On the roof of a street sweeper, a housing must cover a sensor mast and keep rain out. Take the mast's axis at the roof's crown as datum. Across the machine the roof curves at a radius of 2,341 mm, and its opening is 112 mm long and 240 wide. M6 screws come up through the roof 35 mm fore and aft, 150 to each side. The mast carries an 88 mm lidar, whose underside is 176 mm up and whose beams leave from 192 mm up. A 200 × 104 mm display faces rearward, centred 73 mm up, its front 52 mm behind the axis. A clear screen over it is held by M3 screws 16 mm up, 189.5 to each side, and 130 mm up, 137 to each side. The housing stands in full sun; 150 are needed a year.

This is a hollow closed shape for 150 machines a year, so I rotomould it in HDPE with a 4 mm wall: the mould is cheap, and no joint can leak. Edges are rounded to 8 mm so that the powder fills them.

HDPE grows in the sun, so the housing carries neither lidar nor display; both stay on the mast. The top ends 186 mm up, below the beams, with a 93 mm hole that leaves room for a rubber ring round the lidar.

The foot is just over 500 mm wide and follows the roof's curve with a 1.4 mm gap for foam tape. It is open over the roof's opening, and its four 7 mm holes take threaded inserts, so that the roof's screws stay inside.

The rear face is flat and upright, 87 mm behind the axis, so its 4 mm wall clears the display by 31. Its window, 348 mm wide at the foot, 261 at the top and 94 high, lies inside the screen's four screws. Window and holes are routed and drilled after moulding.

The part in CadQuery (millimetres):

```python
"""Turret. The origin lies 316 mm behind the mast's axis and 1,167.9 mm below the roof's crown; x runs to the rear, z up."""

from math import hypot
import cadquery as cq

FOAM_GAP = 1.4
TURRET_X, TURRET_WALL, TURRET_EDGE = -316, 4, 8
TURRET_L, TURRET_FOOT_Y, TURRET_TOP_Y, TURRET_FOOT, TURRET_TOP, TURRET_BEVEL = 174, 260, 182, 1152, 1318, (42, 32)
PEDESTAL, PEDESTAL_TOP, ROOF_R, ROOF_TOP = 152, 1354, 2341, 1167.9
TURRET_WINDOW = (112, 240)
TURRET_SCREWS = (70, 300)
LIDAR_HOLE = 93
VISOR_Z = (1176, 1306)
VISOR_HALF = (202, 142)
SIDES = (-1, 1)


def grid(centre, dx, dy):
    return [(centre[0] + a * dx / 2, centre[1] + b * dy / 2) for a in SIDES for b in SIDES]


def mirrored(half):
    """A symmetric outline from its right half, listed upward."""
    return half + [(-x, y) for x, y in half[::-1]]


def faceted(lower, upper):
    """A solid with flat faces between two rings of points."""
    rings = [lower, upper] + [[lower[k - 1], lower[k], upper[k], upper[k - 1]] for k in range(len(lower))]
    faces = [cq.Face.makeFromWires(cq.Wire.makePolygon(ring, close=True)) for ring in rings]
    return cq.Solid.makeSolid(cq.Shell.makeShell(faces))


def turret_seats():
    """Where the turret's four screws come through the roof."""
    return [
        cq.Plane(origin=(x, y, ROOF_TOP - y * y / (2 * ROOF_R)), xDir=(1, 0, 0), normal=(0, y / ROOF_R, 1))
        for x, y in grid((TURRET_X, 0), *TURRET_SCREWS)
    ]


def turret_body(wall):
    lean = (TURRET_FOOT_Y - TURRET_TOP_Y) / (TURRET_TOP - TURRET_FOOT)

    def ring(z):
        x, y = TURRET_L / 2 - wall, TURRET_FOOT_Y - lean * (z - TURRET_FOOT) - wall * hypot(1, lean)
        a, b = (v * (1 - wall / 55) for v in TURRET_BEVEL)
        return [(TURRET_X + u, v, z) for u, v in mirrored([(x - a, -y), (x, b - y), (x, y - b), (x - a, y)])]

    roof = (
        cq.Workplane("YZ", origin=(TURRET_X - TURRET_L, 0, ROOF_TOP - ROOF_R))
        .circle(ROOF_R + FOAM_GAP + wall)
        .extrude(2 * TURRET_L)
    )
    pedestal = (
        cq.Workplane("XY", origin=(TURRET_X, 0, TURRET_TOP - 20))
        .rect(PEDESTAL - 2 * wall, PEDESTAL - 2 * wall)
        .extrude(PEDESTAL_TOP - wall - TURRET_TOP + 20)
        .edges("|Z")
        .fillet(52 - wall)
    )
    reach, top = PEDESTAL / 2 + 1, TURRET_TOP - wall
    pedestal_root = cq.selectors.BoxSelector(
        (TURRET_X - reach, -reach, top - 0.01), (TURRET_X + reach, reach, top + 0.01)
    )
    return (
        cq.Workplane(obj=faceted(ring(TURRET_FOOT - 20), ring(TURRET_TOP - wall)))
        .cut(roof)
        .edges()
        .fillet(TURRET_EDGE - wall)
        .union(pedestal)
        .faces(">Z")
        .edges()
        .fillet(TURRET_EDGE - wall)
        .edges(pedestal_root)
        .fillet(1.5 + wall)
    )


def visor_outline(inset):
    """The visor's corners (y, z), moved inward by inset."""
    lean = (VISOR_HALF[0] - VISOR_HALF[1]) / (VISOR_Z[1] - VISOR_Z[0])
    side = inset * hypot(1, lean)
    return mirrored([
        (VISOR_HALF[0] - lean * inset - side, VISOR_Z[0] + inset),
        (VISOR_HALF[1] + lean * inset - side, VISOR_Z[1] - inset),
    ])


window = (
    cq.Workplane("XY", origin=(TURRET_X, 0, TURRET_FOOT))
    .rect(*TURRET_WINDOW)
    .extrude(30)
    .edges("|Z")
    .fillet(12)
)
lidar_hole = cq.Workplane("XY", origin=(TURRET_X, 0, PEDESTAL_TOP - 10)).circle(LIDAR_HOLE / 2).extrude(20)

# display window
visor_opening = (
    cq.Workplane("YZ", origin=(TURRET_X + TURRET_L / 2, 0, 0))
    .polyline(visor_outline(18))
    .close()
    .extrude(-TURRET_WALL - 1)
    .edges("|X")
    .fillet(8)
)
visor_screws = (
    cq.Workplane("YZ", origin=(TURRET_X + TURRET_L / 2 - 1.5 * TURRET_WALL, 0, 0))
    .pushPoints(visor_outline(8))
    .circle(2)
    .extrude(3 * TURRET_WALL)
)

turret = (
    turret_body(0)
    .cut(turret_body(TURRET_WALL))
    .cut(window)
    .cut(lidar_hole)
    .cut(visor_opening)
    .cut(visor_screws)
)
for seat in turret_seats():
    turret = turret.cut(cq.Workplane(seat).circle(3.5).extrude(2 * TURRET_WALL, both=True))

result = turret
```
